One gear tilts an inspection camera's head, and the head also needs an axle on that side. Positions are from the outer face of the cheek between them, positive outward.

- Driving gear: module 0.5, 44 teeth, 22 mm away, 2.5 mm wide, starting at 0.2 mm. Ratio 1 to 1.
- A cover leaves room out to 3.8 mm.
- Bearing, 6 mm bore, from 0 to -3. It cannot be backed while the axle goes in.
- O-ring on a 5.98 mm surface, from -3.7 to -4.8, in water.
- Head: a 5.5 mm bore that starts at -5.6. The axle must drive it.
- A 2 mm pin in the gear, 8.5 mm from the axis, runs in a groove of the cheek and ends the tilt.
- Torque up to 0.28 N m, where a clutch slips.
- 40 a year.

Gear and axle turn together on one line, so I make them as one piece, which saves a joint in a very short space. The O-ring runs on the axle in water, so it is 303 stainless.

The gear has 44 teeth of module 0.5 and is 2.5 mm wide. At 0.28 N m the tooth force is 0.28 / 0.011 = 25 N, about 50 MPa at the root. A small flange, 7.4 mm across, meets the bearing's inner ring and holds the teeth 0.2 mm off the cheek.

The axle has two sizes. Its 5.98 mm journal slides through the bearing and O-ring and is set in the bearing with retaining compound. Only the thinner end, 5.52 mm, is pressed into the head, so it passes the O-ring without rubbing.

The blank is turned and the pin's hole reamed before the teeth are hobbed.

CAD program (FreeCAD, mm):

```python
"""Tilt gear."""

import math

import FreeCAD as App
import Part
from FreeCAD import Vector

LEAD_IN = 0.3
PRESS = 0.02
SLIP = 0.02  # off a journal whose inner ring no anvil can back: it slides in by hand, with retaining compound
BACKLASH = 0.08  # of the module, off each tooth
HEAD_HALF = 10.5
HEAD_GAP = 0.3
FORK_HALF = HEAD_HALF + HEAD_GAP
CHEEK = 3
FINE_MODULE = 0.5
TILT_TEETH = 44
FINE_WIDTH = 2.5
TILT_GEAR_X = FORK_HALF + CHEEK + 0.2
TILT_STOP_R = 8.5
TILT_STOP_PIN = 2
CARRIER_LENGTH = 5.3
STUB_D = 6
STUB_END = 5.5


def polar(r, angle, z=0):
    return Vector(r * math.cos(math.radians(angle)), r * math.sin(math.radians(angle)), z)


def section(*corners):
    """Half the section of a round piece, as (radius, z)."""
    points = [Vector(r, 0, z) for r, z in corners]
    return Part.Face(Part.makePolygon(points + points[:1]))


def flank(module, teeth, r, backlash):
    """Half the angle of an involute tooth at radius r, in degrees; 20 degree pressure angle."""
    pressure = math.radians(20)
    base, involute = module * teeth / 2 * math.cos(pressure), lambda a: math.tan(a) - a
    return math.degrees(
        (math.pi * module / 2 - backlash) / (module * teeth)
        + involute(pressure)
        - involute(math.acos(min(base / r, 1)))
    )


def gear_outline(module, teeth, z):
    pitch, thinned = module * teeth / 2, module * BACKLASH
    root, tip = pitch - 1.25 * module, pitch + module
    foot = max(root, pitch * math.cos(math.radians(20)))

    def corner(r, side, k):
        return polar(r, 360 * k / teeth + side * flank(module, teeth, r, thinned), z)

    edges = []
    for k in range(teeth):
        if foot > root:
            edges.append(Part.makeLine(corner(root, -1, k), corner(foot, -1, k)))
        edges.append(Part.Arc(corner(foot, -1, k), corner(pitch, -1, k), corner(tip, -1, k)).toShape())
        edges.append(Part.makeLine(corner(tip, -1, k), corner(tip, 1, k)))
        edges.append(Part.Arc(corner(tip, 1, k), corner(pitch, 1, k), corner(foot, 1, k)).toShape())
        if foot > root:
            edges.append(Part.makeLine(corner(foot, 1, k), corner(root, 1, k)))
        edges.append(Part.makeLine(corner(root, 1, k), corner(root, -1, (k + 1) % teeth)))
    return Part.Face(Part.Wire(edges))


def stub(back):
    """The corners of a stub axle, from the outer face of its bearing inward: the journal for bearing and O-ring, then the thinner end that is pressed into the head."""
    journal, end = (STUB_D - SLIP) / 2, (STUB_END + PRESS) / 2
    return [
        (3.7, back),
        (3.7, 0),
        (journal, 0),
        (journal, LEAD_IN - CARRIER_LENGTH),
        (end, -LEAD_IN - CARRIER_LENGTH),
        (end, LEAD_IN - 10),
        (end - LEAD_IN, -10),
    ]


def make_tilt_gear():
    lift = TILT_GEAR_X - FORK_HALF - CHEEK
    gear = gear_outline(FINE_MODULE, TILT_TEETH, lift).extrude(Vector(0, 0, FINE_WIDTH))
    axle = section((0, lift), *stub(lift), (0, -10)).revolve(Vector(0, 0, 0), Vector(0, 0, 1), 360)
    stop = Part.makeCylinder(TILT_STOP_PIN / 2, FINE_WIDTH, Vector(-TILT_STOP_R, 0, lift))
    return gear.fuse(axle).cut(stop).removeSplitter()


result = make_tilt_gear()
Part.show(result)
```
